- A place to take off metal when a spindle's rotor is balanced, so that neither the rotor's copper nor the shaft is cut. One is needed at each end of the rotor: 400 a year.
- Shaft seat 18.030 ±0.003 mm, with 5 mm of its length free for each ring.
- Speed up to 30,000 rpm, temperature up to 110 °C; the ring must never creep on the shaft.
- The complete rotor passes through a 30.5 mm bore at assembly and service.

Brass C360 suits a piece that exists to be drilled or milled: it is dense and cuts cleanly with short chips. The ring is turned from bar, 29 mm outside and 5 mm high. That leaves 0.75 mm all round when the rotor passes the 30.5 mm bore, and puts the removable metal well out from the axis.

It is shrunk on, since a screw or key would itself need balancing. The bore is 17.99 mm, 0.04 mm under the shaft. Brass grows faster than steel, and over 90 K the fit loses about 18 × 8.5e-6 × 90 = 0.014 mm. Spin at top speed opens the bore by roughly another 0.003 mm. Even at the loose end of the tolerances, about 0.028 mm, the ring stays tight.

The part in FreeCAD (millimetres):

```python
"""Balance ring."""

import FreeCAD as App
import Part
from FreeCAD import Vector

ROTOR_BORE = 18
ROTOR_SHRINK = 0.03
BALANCE_D, BALANCE_H, BALANCE_SHRINK = 29, 5, 0.04  # still tight at 110 C and top speed
ROTOR_SEAT = ROTOR_BORE + ROTOR_SHRINK


def ring(bore, outside, height, edge=0.3):
    body = Part.makeCylinder(outside / 2, height)
    body = body.cut(Part.makeCylinder(bore / 2, height + 2, Vector(0, 0, -1)))
    rims = [e for e in body.Edges if isinstance(e.Curve, Part.Circle)]
    return body.makeChamfer(edge, rims)


result = ring(ROTOR_SEAT - BALANCE_SHRINK, BALANCE_D, BALANCE_H, 0.5)
Part.show(result)
```
